Torches are mounted on this last turning piece of a welding robot, which must offer a 66 mm face with a 45 mm H7 through bore, six M4 on a 56 mm circle and a 6 mm H7 pin hole midway between two of them. Behind the face, a 65 mm lip seal runs at 4 to 8 mm, a bearing's inner ring of 60 mm bore ends at 20 mm and has to be clamped, and the driving gear hub ends at 23 mm, with five M3 threads on a 53 mm circle at 60° steps, the sixth place, behind the pin hole, being empty. Peak torque is 18 N m, spatter and dust reach the face, and 300 are made a year.

Users will change torches often, and a seal rubs on the outside, so the flange is turned from heat-treated 42CrMo4 tube, then drilled, reamed, tapped and blackened.

A 60 mm spigot enters the bearing's inner ring, and the shoulder behind it presses on that ring. The spigot ends 0.2 mm short of the gear hub, so the five M3 clamp the ring and not hub against flange. At 3.6 kN each they hold 5 × 3.6 kN × 0.1 × 0.031 m = 56 N m by friction, three times the peak.

Their heads lie in 13 mm deep counterbores between the M4 threads, clear of any torch mount. The M4 threads are 9 mm deep and the pin hole 8 mm. The seal runs on a plain 65 mm cylinder, which grows to 66 mm only for the last 4 mm.

CAD program (CadQuery, mm):

```python
"""Tool flange. z = 0 is the wrist centre, on the flange's axis and 90 behind the torch's face, which looks to +Z."""

import cadquery as cq

FLANGE_REACH = 90  # wrist centre to tool flange
LEAD_IN = 0.5
PLAY = 0.04  # comes off a pilot that is pushed in by hand
PITCH = {3: 0.5, 4: 0.7, 5: 0.8, 6: 1, 8: 1.25, 10: 1.5, 12: 1.75}
CLEAR = {3: 3.4, 4: 4.5, 5: 5.5, 6: 6.6, 8: 9, 10: 11, 12: 13.5}

CROSSED = (60, 76, 8)  # bore, outside and width of the bearing whose inner ring is clamped
HOLLOW = 45  # clear bore of the flange

START = 67.2
PILOT = (CROSSED[0] - PLAY) / 2
BORE = HOLLOW / 2

# (radius, height), with a lead-in at each edge that stands out
TOOL_FLANGE = [
    (PILOT - LEAD_IN, START),
    (PILOT, START + LEAD_IN),
    (PILOT, 70),
    (65 / 2 - LEAD_IN, 70),
    (65 / 2, 70 + LEAD_IN),
    (65 / 2, 86),
    (66 / 2 - 0.25, 86),
    (66 / 2, 86 + 0.25),
    (66 / 2, FLANGE_REACH - LEAD_IN),
    (66 / 2 - LEAD_IN, FLANGE_REACH),
    (BORE + LEAD_IN, FLANGE_REACH),
    (BORE, FLANGE_REACH - LEAD_IN),
    (BORE, START + LEAD_IN),
    (BORE + LEAD_IN, START),
]

result = cq.Workplane("XZ").polyline(TOOL_FLANGE).close().revolve(360, (0, 0, 0), (0, 1, 0))

# flange screws: five of six places on 53, with the one at +Y left out
result = (
    result.faces(">Z").workplane(origin=(0, 0, 0))
    .polarArray(53 / 2, 150, 240, 5)
    .cboreHole(CLEAR[3], 6, 13)
)

# hollow tool flange: 45 H7, six M4 and one 6 H7 on 56
result = (
    result.faces(">Z").workplane(origin=(0, 0, 0))
    .polarArray(56 / 2, 0, 360, 6)
    .cboreHole(4 - PITCH[4], 4, 9, 9 + 3 * PITCH[4])  # tapped 9 deep, with the core drilled on
    .faces(">Z").workplane(origin=(0, 0, 0))
    .pushPoints([(0, 56 / 2)])
    .hole(6, 8)
)
```
